- Dark, glossy face panel across the nose of a small camera drone; it fills a window in the upper shell. 60,000 a year.
- Datum: centreline, top of the nose floor (height 0), front face of the nose.
- Nose in plan: flat to 14.2 mm each side, then back 5.2 mm at 21.6 mm out and 17.3 mm at 32 mm out, with a 25 mm radius at the middle corner. Above 10.2 mm height the face leans back, by 3.2 mm at 18 mm height.
- Floor edge below the panel: +2.0 mm high out to 10.5 mm, down to −1.35 mm at 18 mm, back to 0 at 27.2 mm.
- Shell window: 27.3 mm half width at the foot, 26.6 mm at 9.1 mm height, top edge at 11.5 mm out to 14.5 mm each side.
- Two floor pegs, 1.6 mm diameter and 1.6 mm high, 17.6 mm each side and 6.9 mm behind the face.
- Free depth behind the face: 1.9 mm, but 10 mm round the pegs, in the lowest 2 mm. Handling loads only; outdoors, 0 to 40 °C.

The panel is seen first and gets knocked in handling, so it is moulded in black polycarbonate, which takes its gloss from the tool and needs no paint.

It follows the nose's plan and stands about 0.8 mm proud, so a small mismatch with the shell does not show as a step. Its top edge lies at 10.2 mm height, where the nose starts to lean back, and its back lies about 0.6 mm behind the shell's face there. At 11.4 mm height, which would fill the brief's window, the panel would stand 1.3 mm proud and its back would lie only 0.06 mm behind the shell's face; a mismatch of 0.1 mm would open a slit. The shell's designer is therefore asked to bring the window's whole top edge down by 1.2 mm, from 11.5 to 10.3 mm height in the middle and from 9.1 to 7.9 mm at its ends; without that, a gap of 1.3 mm stays open over the panel. The wall is about 1.5 mm, drafted on both faces so that it thins upward and leaves the mould downward, lower edge first. The lower edge copies the floor's dips, and the mould parts along it. Once lowered, the window leaves 0.1 mm round the other edges; the upper and end edges are rounded by 0.4 mm.

Two tabs, 4.4 mm wide and 0.8 mm thick, reach back over the pegs with 1.7 mm holes. They have half the thickness of the 1.6 mm wall that they join; at 1.3 mm they would have 0.8 of it, too much behind a glossy face, and would show as sink marks on its front. The pegs locate the panel, and the shell's window, once lowered, closes over it, so it needs neither screws nor glue.

The model, in CadQuery:

```python
"""Visor. The nose points to -y and z is up; the brief's datum lies at (0, -59.8, 35)."""

import math
import cadquery as cq

DRAFT = math.tan(math.radians(0.7))
SEAM = 35.0  # top shell on hull
NOSE = [(14.2, -59.8), (21.6, -54.6), (32, -42.5)]  # the three facets
NOSE_ROUND = 25  # between the second and third facets
BROW = (45.2, 53.0)  # heights between which the nose leans back
VISOR = [(27.2, SEAM), (26.5, BROW[0] - 2.4), (14.5, BROW[0])]  # x, z; it ends where the nose starts to lean back
VISOR_CORNER = 1.5
CHIN = (10.5, 37.0)  # the step over the camera: x, z
JOWL = (18.0, 33.65)  # beside the step, the visor dips to this point
VISOR_PROUD, VISOR_THICK, VISOR_ROUND = 0.8, 1.5, 0.4
VISOR_PEG = (17.6, -52.9)


def both(half):
    """A symmetric outline from its +x half."""
    return [*half, *[(-x, y) for x, y in reversed(half)]]


def nose_outline(z, inset):
    """The nose's plan at height z, set in by inset."""
    points = [cq.Vector(x, y) for x, y in both(NOSE)]
    ways = [(b - a).normalized() for a, b in zip(points, points[1:] + points[:1])]
    corners = []
    for k, point in enumerate(points):
        a, b = ways[k - 1], ways[k]
        shift = inset / (1 + a.dot(b))
        corners.append(cq.Vector(point.x - (a.y + b.y) * shift, point.y + (a.x + b.x) * shift, z))
    wire = cq.Wire.makePolygon(corners, close=True)
    rounded = [v for v in wire.Vertices() if 18 < abs(v.X) < 28]
    return wire.fillet2D(NOSE_ROUND - inset, rounded)


def tapered(*levels):
    """The nose's plan lofted through levels (z, inset)."""
    return cq.Workplane(obj=cq.Solid.makeLoft([nose_outline(*level) for level in levels], True))


# A wall that follows the nose's facets; both faces are drafted upward
low = SEAM - 2
outer, inner = -VISOR_PROUD, VISOR_THICK - VISOR_PROUD + 0.2
nose_band = tapered((low, outer), (50, outer + DRAFT * (50 - low))).cut(
    tapered((low - 1, inner), (51, inner - 18 * DRAFT))
)

# The visor's front view, drawn toward the nose
front_view = (
    cq.Workplane("XZ", origin=(0, -47.6, 0))
    .polyline(both([CHIN, JOWL, *VISOR]))
    .close()
    .extrude(64 - 47.6)
    .edges("|Y")
    .edges().filter(lambda e: abs(e.Center().z - VISOR[1][1]) < 0.1)
    .fillet(VISOR_CORNER)
)

visor = (
    nose_band.intersect(front_view)
    .faces().filter(lambda face: face.normalAt().y < -0.5)
    .edges().filter(lambda e: e.Center().z > BROW[0] - 3 or abs(e.Center().x) > VISOR[1][0])
    .fillet(VISOR_ROUND)
)

# tabs, half as thick as the wall, against sink marks on its front
x, y = VISOR_PEG
tabs = (
    cq.Workplane("XY", origin=(0, 0, SEAM))
    .pushPoints([(x, y - 1.9), (-x, y - 1.9)])
    .rect(4.4, 8.2)
    .extrude(0.8)
    .edges("|Z")
    .fillet(1.5)
    .intersect(tapered((SEAM - 1, 0), (SEAM + 2, 0)))
)
peg_holes = (
    cq.Workplane("XY", origin=(0, 0, SEAM))
    .pushPoints([(x, y), (-x, y)])
    .circle(1.7 / 2)
    .extrude(0.8)
)

result = visor.union(tabs.cut(peg_holes))
```
